A muscle sensor lies in the wall of a prosthetic socket, against the skin. Its housing holds:
- a circuit board, 34 × 14 × 0.8 mm, with solder joints for the cable near one end;
- three soft conductive electrodes in a row at 10 mm pitch. Each has a flange of 8 × 11.5 × 1.6 mm, which must be squeezed against the board to make contact, and a nose of 6 × 9 × 1.6 mm, which must stand out to the skin;
- a 1.5 mm cable, leaving at the end with the joints.

It sits in a pocket of 37.4 × 17.4 mm, with 4 mm of foam around it. The back is filled with resin after assembly, and the resin must not come loose. The skin presses with about 10 N, and there is sweat. No edge may hurt. 150 a year.

The housing is small, with steps and an undercut inside. At 150 a year, printed PA12 is cheaper than a mould with moving cores.

It measures 37 by 17 by 5.1 mm, with 1.3 mm walls and a 1 mm face. The edge toward the skin has a 1.5 mm radius. Three openings pass the noses, which stand about 0.95 mm proud once the board is in: 0.6 mm by their own height, and 0.35 mm because the board pushes the middle of each flange outward, where the face doesn't hold it back.

The board rests on a ledge that leaves 1.25 mm for the 1.6 mm flanges. This squeezes each by 0.35 mm, so contact doesn't depend on how hard anyone presses the board in. The ledge is cut away over the cable's solder joints, which would otherwise hold the board off.

The electrodes push the board back toward the open side, where the resin holds it. A groove 0.45 mm deep runs round the inside and locks the resin in. A notch in the end wall lets the cable out.

CAD program (FreeCAD, mm):

```python
"""Sensor housing. Its ledge sets the board, which squeezes the electrodes' flanges; the ledge is relieved over the cable's solder joints."""

import FreeCAD as App
import Part
from FreeCAD import Vector

SENSOR, SENSOR_WALL, SENSOR_FACE, SENSOR_BOARD, POTTING_KEY = (37, 17, 5.1), 1.3, 1, (34, 14, 0.8), (0.45, 0.7, 1.5)  # key: depth, from, to
ELECTRODE, ELECTRODE_FLANGE, ELECTRODE_PITCH, ELECTRODE_SQUEEZE = (6, 9, 1.6), (8, 11.5, 1.6), 10, 0.35
SENSOR_LEAD_X = 15.5
SOLDER_ROOM = (2.6, 6.6)
SENSOR_CABLE = 1.5


def block(x0, x1, y0, y1, z0, z1):
    return Part.makeBox(x1 - x0, y1 - y0, z1 - z0, Vector(x0, y0, z0))


def rounded_block(w, h, r, z0, z1, x=0):
    """A block centred on (x, 0), its upright edges rounded."""
    b = block(x - w / 2, x + w / 2, -h / 2, h / 2, z0, z1)
    upright = [e for e in b.Edges if abs(e.Vertexes[0].Z - e.Vertexes[-1].Z) > 1e-3]
    return b.makeFillet(r, upright)


SENSOR_BOARD_Z = SENSOR[2] - SENSOR_FACE - ELECTRODE_FLANGE[2] + ELECTRODE_SQUEEZE


def sensor_hollow(top):
    """The housing's room up to that height: a key groove runs round it, and a notch lets the cable in."""
    depth, key_from, key_to = POTTING_KEY
    x, y = SENSOR[0] / 2 - SENSOR_WALL, SENSOR[1] / 2 - SENSOR_WALL
    room = block(-x, x, -y, y, 0, top)
    key = rounded_block(2 * (x + depth), 2 * (y + depth), 1.2, key_from, key_to)
    notch = block(x, SENSOR[0] / 2, -SENSOR_CABLE, SENSOR_CABLE, 0, SENSOR_BOARD_Z - SENSOR_BOARD[2])
    return room.fuse(key).fuse(notch).removeSplitter()


housing = rounded_block(SENSOR[0], SENSOR[1], 2, 0, SENSOR[2])
housing = housing.makeFillet(1.5, [e for e in housing.Edges if e.CenterOfMass.z > SENSOR[2] - 0.01])
housing = housing.cut(sensor_hollow(SENSOR_BOARD_Z))
housing = housing.cut(block(SENSOR_LEAD_X - SOLDER_ROOM[0] / 2, SENSOR_LEAD_X + SOLDER_ROOM[0] / 2,
                            -SOLDER_ROOM[1] / 2, SOLDER_ROOM[1] / 2, 0, SENSOR[2] - SENSOR_FACE))
for (w, h, _), play, top in ((ELECTRODE_FLANGE, 1, SENSOR[2] - SENSOR_FACE), (ELECTRODE, 0.4, SENSOR[2])):
    for x in (-ELECTRODE_PITCH, 0, ELECTRODE_PITCH):
        housing = housing.cut(rounded_block(w + play, h + play, 1.5 + play / 2, 0, top, x))

result = housing.removeSplitter()
Part.show(result)
```
